- Anchors one end of a diagonal brace to a plastic plate in an underwater vehicle's frame.
- Datum: middle of the foot's seat on the plate.
- Plate: 15 or 12 thick, with two countersunk 5.5 holes at ±8, in a line parallel to the brace's middle plane and 12 from it; M5 × 25 screws come through from the far side.
- Brace end: a flat eye 12 thick with a 5.5 hole, 17 above the plate. It lies against the foot's flank, and an M5 × 25 screw passes through it.
- A side wall stands 16 from the datum, square to the line of the two holes.
- Load: 410 N along the brace, either way, at 42.5° to the plate.
- Always wet, in salt water.
- 160 a year.

The eye lies beside the foot, so the brace pulls off-centre and tries to tip it. The upward part of 410 N is 277 N, acting 12 mm from the screws' plane; with the sideways part, the worse screw sees about 0.6 kN. In the 15 mm plate it has 10 mm of thread, which makes some 8 MPa of shear. Acetal carries that, doesn't corrode and takes threads directly, so no nuts are needed.

I rout it from 12 mm sheet: 30 mm wide, which leaves 1 mm to the wall, and 26 mm high, with the upper corners cut by 7 mm. The seat is tapped M5 twice, 15 mm deep, and the eye's M5 thread goes right through between them. With 16 mm between the two, 3 mm of material stays on each side of the cross thread.

CAD program (build123d, mm):

```python
"""Brace foot."""

from build123d import *

THIN = 12
FOOT_L, FOOT_H, FOOT_CUT, FOOT_PIN, FOOT_SCREW = 30, 26, 7, 17, 8
PITCH = {2: 0.4, 2.5: 0.45, 3: 0.5, 4: 0.7, 5: 0.8, 6: 1, 8: 1.25, 10: 1.5, 12: 1.75}
CORE = {2: 1.6, 2.5: 2.05, 3: 2.5, 4: 3.3, 5: 4.2, 6: 5, 8: 6.8, 10: 8.5, 12: 10.2}
DOWN = (0, 0, -1)
SIDES = (1, -1)


def drilled(at, along, d, depth, blind=False):
    return {"at": at, "along": along, "d": d, "depth": depth, "blind": blind}


def tapped(at, along, size, depth, blind=True):
    return drilled(at, along, CORE[size], depth + 3 * PITCH[size] * blind, blind) | {"tap": size, "tap_depth": depth}


def cut_holes(holes):
    """Cuts the holes out of the part that is being built."""
    tools = []
    for hole in holes:
        r, depth = hole["d"] / 2, hole["depth"]
        wall = [(r, 1)]
        if "countersink" in hole:
            mouth = hole["countersink"] / 2
            wall = [(mouth, 1), (mouth, 0), (r, r - mouth)]
        if "tap" in hole:
            major, end = hole["tap"] / 2, -hole["tap_depth"]
            wall = [(major, 1), (major, end), (r, end)] if hole["blind"] else [(major, 1)]
        r = wall[-1][0]
        floor = [(r, -depth), (0, -depth - 0.6 * r * ("flat" not in hole))] if hole["blind"] else [(r, -depth - 0.5), (0, -depth - 0.5)]
        section = Face(Wire.make_polygon([(x, 0, z) for x, z in [(0, 1), *wall, *floor]]))
        tools.append(Solid.revolve(section, 360, Axis.Z).moved(facing(hole["at"], -Vector(hole["along"]))))
    add(tools, mode=Mode.SUBTRACT)


def facing(at, way):
    return Plane(at, z_dir=way).location


foot_holes = [tapped((0, FOOT_PIN, THIN / 2), DOWN, 5, THIN, False)] + [tapped((s * FOOT_SCREW, 0, 0), (0, 1, 0), 5, 15) for s in SIDES]

with BuildPart() as part:
    with BuildSketch() as sketch:
        Rectangle(FOOT_L, FOOT_H, align=(Align.CENTER, Align.MIN))
        chamfer(sketch.vertices().group_by(Axis.Y)[-1], FOOT_CUT)
    extrude(amount=THIN / 2, both=True)
    cut_holes(foot_holes)

result = part.part
```
